Circuit boards on both flanks of a prosthetic leg sit under hoods that must keep rain out, and each hood needs a seal between its rim and the flat frame wall; that makes 300 a year, from -10 to 40 °C. The rim is 2.2 mm wide and 60.6 × 125 mm outside, with 4 mm corner radii and the upper rear corner cut off by 12 mm at 45 degrees, and the hood's screw ears hold it 1 mm off the wall. In the top edge, centred 19 mm behind the front edge, a notch 11.4 mm wide lets two leads in through a rubber seal, which stands on the gasket. The wall is flat, but the rim crosses the flush head of a countersunk M4 screw, whose centre lies 1.8 mm ahead of the front edge and 17.5 mm below the top edge. Along the bottom, and up the lowest 10 mm of the front edge, the hood stays open for leads and air; the right and left hoods are mirror images.

The hood's ears fix the gap at 1 mm, so the free choice is what fills it. Closed-cell foam 1.5 mm thick is squeezed by a third. That closes small unevenness in the rim. Alone it doesn't seal over the screw at the front edge: the countersink is 8.96 mm across, but an ISO 10642 M4 head may measure only 7.53 mm, which leaves a groove up to 0.7 mm deep that leads under the foam from outside to inside, and the foam can swell back by only 0.5 mm. So the groove is filled with MS polymer sealant, which is wiped flush with the wall and left to cure before the gasket is glued on. The gasket then covers part of the screw's head: whoever takes the screw out later fills the groove again and glues on a new gasket.

The foam follows the rim at its full 2.2 mm width. It is a frame open below: the rear leg runs to the bottom and the front leg stops 10 mm short, where the hood itself opens. Water that gets in can leave there.

It is laser-cut from sheet, which needs no cutting die for 300 pieces. Being flat and plain on both faces, the same piece turned over fits the other side. A strip this narrow won't stay put by itself, so it is glued to the wall before the hood goes on.

CAD program (CadQuery, mm):

```python
"""Hood gasket. Closed-cell foam, squeezed by a third; it runs on under the lead seal.
The groove round the wall screw's head under its front leg is filled flush with sealant first."""

import cadquery as cq

BOARD_AT = (-17, -133)
BOARD_H = 88
HOOD_REAR, HOOD_FRONT, HOOD_TOP, HOOD_UNDER, HOOD_CORNER, HOOD_R = -50.4, 10.2, -62, -187, 12, 4
HOOD_WALL = 2.2
GASKET_T = 1.5


def block(x0, x1, y0, y1, z0, z1):
    return (
        cq.Workplane("XY")
        .box(abs(x1 - x0), abs(y1 - y0), abs(z1 - z0), centered=False)
        .translate((min(x0, x1), min(y0, y1), min(z0, z1)))
    )


gasket = (
    cq.Workplane("XY")
    .polyline([
        (HOOD_REAR, HOOD_UNDER),
        (HOOD_FRONT, HOOD_UNDER),
        (HOOD_FRONT, HOOD_TOP),
        (HOOD_REAR + HOOD_CORNER, HOOD_TOP),
        (HOOD_REAR, HOOD_TOP - HOOD_CORNER),
    ])
    .close()
    .extrude(GASKET_T)
    .edges("|Z")
    .fillet(HOOD_R)
    .faces(">Z")
    .wires()
    .toPending()
    .offset2D(-HOOD_WALL)
    .cutBlind(-GASKET_T)
    .cut(block(HOOD_REAR + HOOD_WALL, HOOD_FRONT, HOOD_UNDER, BOARD_AT[1] - BOARD_H / 2, 0, GASKET_T))
)

result = gasket
```
